A light table-top toy crane stands on four feet, each made of two upright plates crossed at right angles. This is the plate that runs lengthwise. Heights are from the table, widths from the foot's centre line.

- The crane's floor is 3 mm thick, with its underside at 18 mm. It has a cross-shaped opening, each arm 10.15 x 3.15 mm, which both plates share.
- The crossing plate is 3 mm thick. It drops on from above and has a slot, open at the bottom, up to 13 mm.
- The foot must reach at least 20 mm out to each side, or a jerk may tip the loaded crane.
- Near tipping, two feet carry 280 g between them: 1.4 N each, on the outer toe.
- It must stand without rocking, and go together and apart without tools or glue.
- Indoor use, with occasional drops of water.
- 40,000 a year.

The plate is a flat profile with a narrow slot, so I laser-cut it from 3 mm MDF. With its toes rounded it reaches almost 23 mm to each side and stands on points 22 mm out, which gives some stance beyond the minimum. An arch between two flat soles keeps the middle off an uneven table.

The crossing plate is slotted from below up to 13 mm, so mine is slotted from the top down to 13 mm, 3.15 mm wide. That leaves 5 mm of board over the 8 mm high arch. With 1.4 N on one toe the moment there is 1.4 x 22 = 31 N mm, and the 5 x 3 mm section sees 2.5 N/mm², which is low for MDF.

A 17 mm wide shoulder carries the floor at 18 mm. Above it a 10 mm tab passes through and stands 4.5 mm proud, with notches for a rubber band. Wound round both crossed tabs, the band stops the foot from dropping out and closes the slotted tab.

The part in OpenSCAD (millimetres):

```openscad
// Lower foot.

$fn = 96;

SHEET = 3;
FIT = 0.15;  // play of a tab in its slot; a stack of boards gets it once for each
SLOT = SHEET + FIT;
LEAD_IN = 0.5;
// a band's seat, and the board beyond it
NOTCH_W = 2.2;
NOTCH_DEEP = 0.8;
TAB_HEAD = 2.3;
STUB = NOTCH_W + TAB_HEAD;
FOOT_H = 18;
FOOT_SPAN = 48;
FOOT_SOLE = 9;
FOOT_TOE_R = 1;
FOOT_TOP = 17;
FOOT_TAB_W = 10;
FOOT_ARCH_W = 12;
FOOT_ARCH_H = 8;
FOOT_ARCH_R = 5;
eps = 0.01;

// A polygon's corners, from those on the right of its middle line.
function mirrored(half) =
    concat(half, [for (i = [len(half) - 1 : -1 : 0]) [-half[i][0], half[i][1]]]);

module span(x0, x1, y0, y1) {
    translate([x0, y0]) square([x1 - x0, y1 - y0]);
}

// A tab that passes through grip of board and takes a band in its notches, pointing up.
module tab(width, grip) {
    h = width / 2;
    neck = h - NOTCH_DEEP;
    tip = grip + STUB;
    polygon(mirrored([
        [h, 0], [h, grip], [neck, grip], [neck, grip + NOTCH_W],
        [h, grip + NOTCH_W], [h, tip - LEAD_IN], [h - LEAD_IN, tip]
    ]));
}

// The foot's outer shape, with rounded toes.
module body() {
    toe_angle = atan2(FOOT_H, (FOOT_SPAN - FOOT_TOP) / 2);
    toe_x = FOOT_SPAN / 2 - FOOT_TOE_R / tan(toe_angle / 2);
    hull() {
        polygon(mirrored([[FOOT_SPAN / 2 - FOOT_SOLE, 0], [FOOT_TOP / 2, FOOT_H]]));
        for (x = [-toe_x, toe_x])
            translate([x, FOOT_TOE_R]) circle(FOOT_TOE_R);
    }
}

// The opening between the soles; its flanks run on below the ground, so only the top corners round in the foot.
module arch() {
    run = FOOT_SPAN / 2 - FOOT_SOLE - FOOT_ARCH_W / 2;
    offset(r = FOOT_ARCH_R) offset(delta = -FOOT_ARCH_R)
        polygon(mirrored([
            [FOOT_ARCH_W / 2 + 3 * run, -2 * FOOT_ARCH_H],
            [FOOT_ARCH_W / 2, FOOT_ARCH_H]
        ]));
}

// Gives the sketch the board's thickness, half to each side.
module board(thickness = SHEET) {
    linear_extrude(height = thickness, center = true) children();
}

slot_end = FOOT_H + SHEET + STUB;

board() difference() {
    union() {
        body();
        translate([0, FOOT_H]) tab(FOOT_TAB_W, SHEET);
    }
    arch();
    span(-SLOT / 2, SLOT / 2, (FOOT_ARCH_H + FOOT_H) / 2, slot_end + eps);
}
```
